This rail carries the left side of a 1U console's drawer and joins the rack's front post to a fixed rear box. Measure from the rack's centre line, the post's front face and the unit's underside. The post's three holes are 232.55 mm out, at 15.875 mm pitch about height 21.45. A ball slide lies against a face 218 mm out, with M4 threads 43, 163 and 373 back at height 14.5. Outside, a sliding bracket runs from 220.2 mm outward, on pairs of 3 mm shoulder rivets 100, 248, 348 and 418 back, at heights 10.5 and 18.5. The box's flange rests at height 40.9, with M3 screws 212.5 out and 367.5, 391.5 and 415.5 back. A 6 mm lock pin enters 10 back at height 35.4, sometimes 2.5 mm higher. The open drawer puts 50 N on it 439 mm ahead of the post, plus about 30 N of weight. Indoor use; 3,000 a year.

One folded piece can be ear, side and ledge, so I cut it by laser from 2 mm DC01, fold it and powder coat it black. The side fills 218 to 220 mm and leaves 0.2 mm to the bracket. The ear is 42.9 mm high with three 10 x 7 slots.

The rivets' ends are spun into countersinks on the inner face, because the slide covers the first three pairs. The slide's M4 screws are countersunk from outside.

At the rear the top edge folds inward as a ledge with three holes for clinched M3 nuts. A 3 mm gap separates the ledge from the front part of the side, so that the bend can form without tearing.

The lock hole is 7.8 x 9.8 mm. It gives the pin 0.9 mm to front, rear and below, and 2.9 mm above, so the pin still enters when it stands high.

CAD program (CadQuery, mm):

```python
"""Left rail, built as the right one and mirrored. y = 0 is the ear's front face, 2 mm ahead of the post's front face."""

import cadquery as cq

HEIGHT, DEPTH, EAR_X = 42.9, 430, 240.3
POST_X, POST_PITCH, EAR_SLOT = 465.1 / 2, 15.875, (10, 7)  # EIA-310, 19 inch, 1U
SHEET = 1
UNDER = HEIGHT - SHEET  # top of the rear box's flange, which rests on the ledge
HOME = 3
STANDOFF_D = 4.2
SINKS = {4: (4.5, 6.4), "rivet": (3.1, 4.5)}  # thread: clearance hole, flat head
TRAY_X = 204.8
SLIDE_DEEP = 12.7
SLIDE_Z = 14.5
SLIDE_TAB = 0.5  # the slide's springy mounting tabs take up a side space of 12.7 to 13.5
RAIL_SCREWS = (45, 165, 375)
RAIL_T, RAIL_Z, RAIL_NOSE, LEDGE_X = 2, (2, UNDER - SHEET), 19, 206
RAIL_IN = TRAY_X + SLIDE_TAB + SLIDE_DEEP
RAIL_OUT = RAIL_IN + RAIL_T
GUIDE_Y = (102, 250, 350, 420)
GUIDE_PITCH = 8
BOX_FRONT = 357
BOX_MID, LEDGE_SCREW_X, LEDGE_PITCH = (BOX_FRONT + DEPTH) / 2, 212.5, 24
LID_Z = 27.9
AXIS_Z = (LID_Z + HEIGHT) / 2
PIN_Y = 9
PIN_Z = AXIS_Z
LOCK_HOLE = (7.8, 9.8)  # the pin finds it with the lid up to 2.9 ajar
SIDES = (-1, 1)

GUIDES = [(y, SLIDE_Z + s * GUIDE_PITCH / 2) for s in SIDES for y in GUIDE_Y]


def block(xs, ys, zs):
    size = [b - a for a, b in (xs, ys, zs)]
    return cq.Workplane("XY", origin=(xs[0], ys[0], zs[0])).box(*size, centered=False)


def make_ear():
    """Front flange, bent outward from the rail's nose."""
    slots = (
        cq.Workplane("XZ", origin=(POST_X, 0, HEIGHT / 2))
        .rarray(1, POST_PITCH, 1, 3)
        .slot2D(*EAR_SLOT)
        .extrude(-RAIL_T)
    )
    return (
        cq.Workplane("XY")
        .polyline([
            (RAIL_IN, RAIL_NOSE), (RAIL_IN, 0), (EAR_X, 0),
            (EAR_X, RAIL_T), (RAIL_OUT, RAIL_T), (RAIL_OUT, RAIL_NOSE),
        ])
        .close()
        .extrude(HEIGHT)
        .edges("|Z and <X and <Y")
        .fillet(2 * RAIL_T)
        .edges(cq.selectors.NearestToPointSelector((RAIL_OUT, RAIL_T, HEIGHT / 2)))
        .fillet(RAIL_T)
        .edges("|Y and >X")
        .fillet(1.5)
        .cut(slots)
    )


def make_ledge():
    """Ledge for the rear box, bent inward from the top of the rail."""
    low, high = RAIL_Z
    front = BOX_FRONT + 3
    return (
        cq.Workplane("XZ", origin=(0, front, 0))
        .polyline([
            (RAIL_OUT, low), (RAIL_OUT, high), (LEDGE_X, high),
            (LEDGE_X, high - RAIL_T), (RAIL_IN, high - RAIL_T), (RAIL_IN, low),
        ])
        .close()
        .extrude(front - DEPTH)
        .edges("|Y and >X and >Z")
        .fillet(2 * RAIL_T)
        .edges(cq.selectors.NearestToPointSelector((RAIL_IN, (front + DEPTH) / 2, high - RAIL_T)))
        .fillet(RAIL_T)
    )


def make_right_rail():
    low, high = RAIL_Z
    lock_hole = (
        cq.Workplane("YZ", origin=(RAIL_IN, HOME + PIN_Y, PIN_Z + (LOCK_HOLE[1] - LOCK_HOLE[0]) / 2))
        .rect(*LOCK_HOLE)
        .extrude(RAIL_T)
        .edges("|X")
        .fillet(2)
    )
    rail = (
        make_ear()
        .union(block((RAIL_IN, RAIL_OUT), (RAIL_NOSE, BOX_FRONT), RAIL_Z))
        .union(block((RAIL_IN, RAIL_OUT), (BOX_FRONT, DEPTH), (low, high - 3 * RAIL_T)))
        .union(make_ledge())
        .cut(lock_hole)
    )
    rail = (
        rail.copyWorkplane(cq.Workplane("XY", origin=(LEDGE_SCREW_X, BOX_MID, high)))
        .rarray(1, LEDGE_PITCH, 1, 3)
        .hole(STANDOFF_D, RAIL_T)
    )
    # guide rivets, heads outside, ends spun into countersinks on the inner face
    rail = (
        rail.copyWorkplane(cq.Workplane("ZY", origin=(RAIL_IN, 0, 0)))
        .pushPoints([(z, y) for y, z in GUIDES])
        .cskHole(*SINKS["rivet"], 90, RAIL_T)
    )
    # slide screws, heads on the outer face
    return (
        rail.copyWorkplane(cq.Workplane("YZ", origin=(RAIL_OUT, 0, 0)))
        .pushPoints([(y, SLIDE_Z) for y in RAIL_SCREWS])
        .cskHole(*SINKS[4], 90, RAIL_T)
    )


part = make_right_rail()

result = part.mirror("YZ")
```
